- One-piece outdoor cover of a golf ball robot; stray balls hit it. 300 a year; injection moulds over half a metre are unaffordable.
- Datum: ground under the drive axle.
- Tyres: 450 mm across, axle 225 high, 515 to 585 each side of the middle.
- Support: the two ends of a bar under the deck, at ±457, 570 ahead; four M6 screws in the tail, 274 high, at ±284 and ±316.
- Three 25 mm sonars look ahead and 5° up: 778 ahead, 310 high; and ±401, 720 ahead, 313 high.
- Charging strips on each flank: 175 and 221 high, studs 140 apart, centred 51 ahead.
- Sensing edge round the nose, 128 high, 23 thick: nine M5 screws, where the skirt faces 0, ±8, ±35, ±62 and ±88° from straight ahead; its lead enters the right flank 222 ahead.
- Service lid on top, from 662 ahead to 50 behind.
- Console: four screws at ±92, 138 and 232 behind; 30 mm cable hole 200 behind.
- Junction box inside the tail: two M4 screws, 330 high, at ±58.
- With the edge, at most 1,500 wide, 1,300 long, 600 high.

A cover this large without a large injection mould points to vacuum forming. ABS sheet of 6 mm thins to about 3.5 mm over the form. Whether that survives a ball in flight must be tested.

Forming sets the shape. The skirt leans in by 5° and the wheel housings' inner cheeks by 3°, so the shell releases. The body's crests are rounded to 18 mm so that the sheet does not thin sharply there.

The body is 1,302 mm wide and 1,157 mm long. Its skirt ends 105 mm above the ground. Arched housings of 282 mm radius leave 43 mm above the tyres. Each front sonar sits in a hood with a flat face, with a hollow scooped out ahead of it.

The hatch is routed with a 4.5 mm gap round the lid. All other holes are drilled in a jig, because the sonars, strips and tail screws need their true positions.

The part in CadQuery (millimetres):

```python
"""Shell."""

from math import atan2, cos, radians, sin, sqrt, tan
import cadquery as cq

SHELL_WALL = 3.5  # what 6 mm sheet thins to
SKIRT_Z, SKIRT_DRAFT, NOSE_Y, TAIL_Y = 105, 5, -826, 331
SKIRT_ARCS = [(1800, 10), (400, 82), (1200, 90)]  # radius, and heading at its end, from the middle of the nose
TAIL_R = 280
DECK_R, DECK_TOP = 4700, (0, 250, 451)
SHOULDER = [(0, -812, 262, 0, -735), (215, -799, 263, 200, -722), (385, -762, 266, 338, -697), (510, -679, 270, 435, -643), (590, -557, 272, 487, -563),
            (624, -425, 272, 496, -450), (637, -270, 266, 463, -260), (638, -60, 252, 400, -45), (630, 140, 236, 342, 140), (590, 380, 214, 258, 380)]
SHELL_EDGE_R, BLEND_R = 18, 8
HUMP_R, HUMP_Z, HUMP_X, HUMP_EDGE_R = 282, 215, (425, 632), 16
POD_R, POD_TILT, POD_EDGE_R, SCOOP_R, SCOOP_AT, SCOOP_EDGE_R = 38, 5, 10, 75, (0, -34, 31), 15
PODS = [(-401, -720, 313), (0, -778, 310), (401, -720, 313)]
SONAR_HOLE = 25.5
BUMPER_Z = 128
BUMPER_END = -182
BUMPER_HEADINGS = [0, 8, -8, 35, -35, 62, -62, 88, -88]  # where its screws sit
STRIP_Y = -51
STRIP_Z = (175, 221)
STUD_PITCH = 140
REAR_MOUNT_X = 300
TAIL_SCREW_Z = 274
TAIL_SCREW_PITCH = 32
JUNCTION_BOX_Z, JUNCTION_BOX_PITCH = 330, 116
CONSOLE_CABLE = (0, 200, 30)  # x, y and diameter of the cable hole in the deck
LID_GAP = 4.5
LID = [(150, -662, 1400), (460, -610, 125), (450, -380, 1050), (358, -26, 40), (286, -20, 18), (286, 50, 14), (142, 50, 14), (102, -50, 60), (0, -72, 250)]
CONSOLE_BOSSES = [(s * 92, y) for s in (-1, 1) for y in (138, 232)]
M4_HOLE = 4.5
M5_HOLE = 5.5
M6_HOLE = 6.6
M8_HOLE = 8.2
SIDES = (-1, 1)
UP = (0, 0, 1)
DOWN = (0, 0, -1)


def tangent(angle):
    return tan(radians(angle))


def polar(radius, angle):
    return cq.Vector(radius * cos(radians(angle)), radius * sin(radians(angle)))


def both_sides(half):
    """The corners of a symmetric outline, from those of its +x half."""
    return [*half, *[(-c[0], *c[1:]) for c in reversed(half) if c[0]]]


def joined_arcs(z, runs):
    """A closed wire at height z through arcs (start, middle, end), with lines across the gaps."""
    last = runs[0][0]
    path = cq.Workplane("XY", origin=(0, 0, z)).moveTo(last.x, last.y)
    for start, middle, end in runs:
        if (start - last).Length > 1e-6:
            path = path.lineTo(start.x, start.y)
        path = path.threePointArc((middle.x, middle.y), (end.x, end.y))
        last = end
    return path.close()


def outline(z, corners, grow=0):
    """A wire from corners (x, y, radius), listed anticlockwise, and grown all round."""
    runs = []
    for before, here, after in zip(corners[-1:] + corners[:-1], corners, corners[1:] + corners[:1]):
        at = cq.Vector(*here[:2])
        a, b = (at - cq.Vector(*before[:2])).normalized(), (cq.Vector(*after[:2]) - at).normalized()
        turn = atan2(a.cross(b).z, a.dot(b))
        way, out = (1 if turn > 0 else -1), cq.Vector(a.y + b.y, -a.x - b.x).normalized()
        at = at + out * (grow / cos(turn / 2))
        r = here[2] + way * grow
        reach = r * abs(tan(turn / 2))
        runs.append((at - a * reach, at - out * (way * r * (1 / cos(turn / 2) - 1)), at + b * reach))
    return joined_arcs(z, runs)


def ball(centre, radius):
    """A sphere with its poles and seam out of the way."""
    return cq.Workplane(cq.Plane(centre, DOWN, (1, 0, 0))).sphere(radius)


def creases(part, foot):
    """The sharp edges above a body's foot."""
    body = part.val()

    def sharp(edge):
        middle = edge.positionAt(0.5)
        if middle.z <= foot + 1:
            return False
        faces = edge.ancestors(body, "Face").Faces()
        return len(faces) == 2 and faces[0].normalAt(middle).getAngle(faces[1].normalAt(middle)) > radians(5)

    return part.edges().filter(sharp)


def arch(plane, radius, legs, flare):
    """A round top about the origin on two legs that spread downward."""
    x, y, _ = polar(radius, flare).toTuple()
    foot = x + (y + legs) * tangent(flare)
    return plane.moveTo(x, y).threePointArc((0, radius), (-x, y)).lineTo(-foot, -legs).lineTo(foot, -legs).close()


def on_deck(x, y):
    """The point of the deck over (x, y)."""
    return cq.Vector(x, y, DECK_CENTRE.z + sqrt(DECK_R ** 2 - x ** 2 - (y - DECK_CENTRE.y) ** 2))


def skirt_normal(heading):
    return polar(1, heading - 90)


def skirt_arcs():
    """Centre, radius and the two headings of each arc of the skirt's +x half."""
    at, heading, arcs = cq.Vector(0, NOSE_Y), 0, []
    for radius, end in SKIRT_ARCS:
        centre = at - skirt_normal(heading) * radius
        arcs.append((centre, radius, heading, end))
        at, heading = centre + skirt_normal(end) * radius, end
    return arcs + [(cq.Vector(at.x - TAIL_R, TAIL_Y - TAIL_R), TAIL_R, 90, 180)]


def on_skirt(heading, z, **moved):
    """The place on the skirt's outside where it faces that heading; x or y moves it along a flat."""
    centre, radius = next(arc[:2] for arc in skirt_arcs() if abs(heading) <= arc[3])
    out = skirt_normal(heading)
    at = cq.Vector(centre.x * (-1 if heading < 0 else 1), centre.y) + out * (radius - (z - SKIRT_Z) * tangent(SKIRT_DRAFT))
    origin = (moved.get("x", at.x), moved.get("y", at.y), z)
    return cq.Location(cq.Plane(origin, cq.Vector(UP).cross(out), out + cq.Vector(0, 0, tangent(SKIRT_DRAFT))))


def pod_face(at):
    """The face of a sonar pod; it looks ahead and a little up."""
    return cq.Location(cq.Plane(at, (1, 0, 0), (0, -1, tangent(POD_TILT))))


DECK_CENTRE = cq.Vector(*DECK_TOP) - cq.Vector(0, 0, DECK_R)
BUMPER_SCREWS = [on_skirt(heading, BUMPER_Z) for heading in BUMPER_HEADINGS]
BUMPER_LEAD = on_skirt(-90, BUMPER_Z, y=BUMPER_END - 40)
STRIPS = [on_skirt(s * 90, z, y=STRIP_Y) for s in SIDES for z in STRIP_Z]
STUDS = [at * cq.Location((s * STUD_PITCH / 2, 0, 0)) for at in STRIPS for s in SIDES]
HATCH = both_sides(LID)
TAIL_SCREWS = [on_skirt(180, TAIL_SCREW_Z, x=s * REAR_MOUNT_X + k * TAIL_SCREW_PITCH / 2) for s in SIDES for k in SIDES]
JUNCTION_BOX_SCREWS = [on_skirt(180, JUNCTION_BOX_Z, x=s * JUNCTION_BOX_PITCH / 2) for s in SIDES]


def skirt_plan(z, grow):
    arcs = skirt_arcs()
    arcs = [(cq.Vector(-c.x, c.y), r, -b, -a) for c, r, a, b in arcs[:0:-1]] + [(*arcs[0][:2], -arcs[0][3], arcs[0][3])] + arcs[1:]
    return joined_arcs(z, [[c + skirt_normal(h) * (r + grow) for h in (a, (a + b) / 2, b)] for c, r, a, b in arcs])


def shoulder(inset):
    """The ruled face between skirt and deck, running past both."""
    rows = [(cq.Vector(s * x, y, z), on_deck(s * u, v)) for s, half in ((-1, SHOULDER[:0:-1]), (1, SHOULDER)) for x, y, z, u, v in half]
    knots = [0.0]
    for a, b in zip(rows, rows[1:]):
        knots.append(knots[-1] + ((b[0] - a[0]).Length + (b[1] - a[1]).Length) / 2)
    rails = [cq.Edge.makeSpline([low + (high - low) * t for low, high in rows], parameters=knots) for t in (-0.25, 1.2)]
    if inset:
        steps = [k / 40 for k in range(41)]
        inner = []
        for rail in rails:
            points = []
            for step in steps:
                u = step * knots[-1]
                low, high = [r.positionAt(u, mode="parameter") for r in rails]
                normal = rail.tangentAt(u, mode="parameter").cross(high - low).normalized()  # outward
                points.append(rail.positionAt(u, mode="parameter") - normal * inset)
            inner.append(cq.Edge.makeSpline(points, parameters=steps))
        rails = inner
    return cq.Face.makeRuledSurface(*rails)


def hull(inset, foot):
    """Skirt, shoulder and deck."""
    body = (
        skirt_plan(foot, (SKIRT_Z - foot) * tangent(SKIRT_DRAFT) - inset / cos(radians(SKIRT_DRAFT)))
        .extrude(DECK_TOP[2] + 20 - foot, taper=SKIRT_DRAFT)
        .intersect(ball(DECK_CENTRE, DECK_R - inset))
    )
    pieces = body.val().split(shoulder(inset)).Solids()
    body = cq.Workplane(obj=max(pieces, key=lambda s: s.Volume())).clean()
    return body.faces("%SPHERE or %BSPLINE").edges().fillet(SHELL_EDGE_R - inset).clean()


def hump(inset, foot):
    """The wheel housing on the +x side."""

    def cheek(x, way, draft, z):
        return (x - way * (inset / cos(radians(draft)) + (z - SKIRT_Z) * tangent(draft)), z)

    inner, outer = (HUMP_X[0], -1, 3), (HUMP_X[1], 1, SKIRT_DRAFT)
    low, high = foot - 10, HUMP_Z + HUMP_R + 10
    between = (
        cq.Workplane("XZ")
        .polyline([cheek(*inner, low), cheek(*outer, low), cheek(*outer, high), cheek(*inner, high)])
        .close()
        .extrude(HUMP_R + 100, both=True)
    )
    section = arch(cq.Workplane("YZ", origin=(HUMP_X[0] - 20, 0, HUMP_Z)), HUMP_R - inset, HUMP_Z - foot, 3)
    return (
        section.extrude(HUMP_X[1] - HUMP_X[0] + 40)
        .intersect(between)
        .faces("<X or >X")
        .edges("not <Z")
        .fillet(HUMP_EDGE_R - inset)
        .clean()
    )


def pod(inset):
    """A sonar's hood, behind its face at the origin."""
    return (
        arch(cq.Workplane("XY", origin=(0, 0, -inset)), POD_R - inset, 70, 9)
        .extrude(-110)
        .faces(">Z")
        .edges("not <Y")
        .fillet(POD_EDGE_R - inset)
        .clean()
    )


def shell_form(inset, foot):
    """The shell as one solid; with an inset, the room inside it."""
    body = hull(inset, foot)
    for at in PODS:
        body = body.cut(ball(cq.Vector(*at) + cq.Vector(*SCOOP_AT), SCOOP_R + inset))
    body = creases(body, foot).fillet(SCOOP_EDGE_R - inset).clean()
    wheel_house, hood = hump(inset, foot), pod(inset)
    body = body.union(wheel_house).union(wheel_house.mirror("YZ"))
    for at in PODS:
        body = body.union(hood.val().moved(pod_face(at)))
    return creases(body, foot).fillet(BLEND_R + inset).clean()


SHELL_HOLES = [([pod_face(at) for at in PODS], SONAR_HOLE), (BUMPER_SCREWS + [BUMPER_LEAD], M5_HOLE), (STUDS, M8_HOLE), (TAIL_SCREWS, M6_HOLE),
               ([cq.Location(on_deck(x, y)) for x, y in CONSOLE_BOSSES] + JUNCTION_BOX_SCREWS, M4_HOLE), ([cq.Location(on_deck(*CONSOLE_CABLE[:2]))], CONSOLE_CABLE[2])]

part = shell_form(0, SKIRT_Z).cut(shell_form(SHELL_WALL, SKIRT_Z - 20))
part = part.cut(outline(320, HATCH, LID_GAP).extrude(140))
for places, diameter in SHELL_HOLES:
    middles = [at * cq.Location((0, 0, -SHELL_WALL / 2)) for at in places]
    part = part.cut(cq.Workplane("XY").pushPoints(middles).cylinder(SHELL_WALL + 3, diameter / 2))

result = part
```
